Four equal posts carry the mounting plate of a small robot arm above a cabinet frame. Each is welded at its foot to the top of a horizontal rail 40 mm wide and at its head to the underside of the plate, 190 mm higher. The head must stand 99 mm further forward than the foot, in line with the rail, and a side panel lies flush with the rail's outer face. The posts stand in pairs 172 mm apart along the rails. Each bears about 107 N of weight, and the arm's peak moment of 204 N m adds up to 593 N, pushing or pulling. Yearly need: 120.

A head 99 mm ahead over a rise of 190 mm makes a lean of 27.5°. The post is a 40 × 40 × 2 mm S235 box tube, as wide as the rail, so that it stands flush with the side panel's seat.

Both ends are sawn at 27.5°, parallel to each other. They then lie flat on rail and plate and can be welded all round without packing. The bead on the outer side is ground flush afterwards, because the side panel lies against that face. The axis is 190 / cos 27.5° = 214 mm long, and the piece 235 mm from tip to tip. All four are alike, which keeps the saw at one setting.

Taken as a free cantilever, which is harsher than the welded frame, a post sees (107 + 593) × 99 = 69,000 N mm. With a section modulus of about 3,470 mm³ that is 20 MPa, low for S235, so the 2 mm wall is enough.

The model, in build123d:

```python
"""Pedestal post, drawn with its axis upright along z and its middle at the origin. In place it leans by LEAN toward +y, the front, which brings both cuts level."""

import math
from build123d import *

DECK = 720
TOP = 925
LEAN = 27.5
TUBE, TUBE_WALL, TUBE_R = 40, 2, 4  # frame
PLATE_T = 15
POST_RISE = TOP - DECK - PLATE_T
CUT = Mode.SUBTRACT


def frame_tube(length):
    """Box section along z, about its middle."""
    with BuildSketch() as sketch:
        RectangleRounded(TUBE, TUBE, TUBE_R)
        RectangleRounded(TUBE - 2 * TUBE_WALL, TUBE - 2 * TUBE_WALL, TUBE_R - TUBE_WALL, mode=CUT)
    extrude(sketch.sketch, length / 2, both=True)


POST_L = POST_RISE / math.cos(math.radians(LEAN))

with BuildPart() as p:
    frame_tube(POST_L + TUBE)
    for end, keep in ((1, Keep.BOTTOM), (-1, Keep.TOP)):
        split(bisect_by=Plane(Pos(0, 0, end * POST_L / 2) * Rot(LEAN, 0, 0)), keep=keep)

result = p.part
```
